Three joints in a panel gas line, at the inlet, the middle and the outlet, are each drawn together by a captive nut that squeezes a nickel gasket between two glands and must hold at 45 bar; 3,600 are needed a year, for indoor use, and the joints are reopened for service. From the sealing plane of the nut's own gland, the gland's 18.8 mm head ends 4.8 mm behind on a 15.2 mm neck, the gasket in front is 19.8 mm across and 0.7 mm thick, and the steel mating thread, 7/8-14 UNF, starts 5.5 mm in front, with a hexagon behind it at 19.7 mm. The axis lies only 16 mm above the mounting plate, at the outlet a block stands 25.8 mm behind the plane and the nut must still draw back clear of the gasket, and helium must be able to reach the gasket's edge for leak testing.

The plate sets the spanner size. A 27 mm hexagon measures 15.6 mm from axis to corner and turns 0.4 mm above the plate when centred on the gland; a 28 mm one would need 16.2 mm and strike it.

The outlet sets the length. At 22.4 mm the nut can retreat until its mouth is 25.8 − 22.4 = 3.4 mm behind the sealing plane, so one design serves all three joints.

Inside, the thread is 12 mm long and engages the mating part for about four full turns. Behind it a plain 20.5 mm bore centres the gasket and clears the gland's head. The back wall, 3.4 mm thick with a 15.5 mm hole, pulls on the head and slides along the neck.

Two 2.4 mm holes open opposite each other at the gasket's mid-plane and let helium in for the test.

The nut is turned from 316 bar, tapped and milled. Stainless threads gall on each other when reopened, so its thread is silver plated.

CAD program (CadQuery, mm):

```python
"""Female nut."""

import math
import cadquery as cq

HALF = dict(thread=22.23, core=20.5,
            female_af=27, female_l=22.4, mouth=14.2, tapped=12, back_bore=15.5, collar=25.5, collar_l=3.5)
HEAD_L = 4.8
GASKET_T = 0.7
LEAK_HOLE = 2.4
EDGE = 0.3  # broken edges


def half_section(*corners):
    """Half section of a round piece, from (diameter, height) corners."""
    return cq.Workplane("XZ").polyline([(d / 2, z) for d, z in corners]).close()


def disc(d, z0, z1):
    return cq.Workplane("XY", origin=(0, 0, z0)).circle(d / 2).extrude(z1 - z0)


def hexagon(af, z0, z1):
    """A spanner hexagon, its corners chamfered at 20 degrees."""
    face, corners = af - 0.4, af / math.cos(math.radians(30)) + 0.1
    drop = (corners - face) / 2 * math.tan(math.radians(20))
    turned = half_section(
        (0, z0), (face, z0), (corners, z0 + drop), (corners, z1 - drop), (face, z1), (0, z1)
    ).revolve(360, (0, 0, 0), (0, 1, 0))
    return (
        cq.Workplane("XY", origin=(0, 0, z0))
        .polygon(6, af / math.cos(math.radians(30)))
        .extrude(z1 - z0)
        .intersect(turned)
    )


size = HALF

mouth, back = -size["mouth"], size["female_l"] - size["mouth"]
leak_ports = (
    cq.Workplane("XZ", origin=(0, 0, -GASKET_T / 2))
    .circle(LEAK_HOLE / 2)
    .extrude(size["female_af"], both=True)
)

result = (
    hexagon(size["female_af"], mouth, back - size["collar_l"])
    .union(disc(size["collar"], back - size["collar_l"], back))
    .faces(">Z").edges().chamfer(0.5)
    .cut(disc(size["back_bore"], HEAD_L, back))
    .cut(disc(size["core"], mouth, HEAD_L))  # centres the gasket
    .cut(disc(size["thread"], mouth, mouth + size["tapped"]))
    .faces("<Z").edges(cq.selectors.RadiusNthSelector(0)).chamfer(EDGE)
    .cut(leak_ports)  # leak test ports
)
```
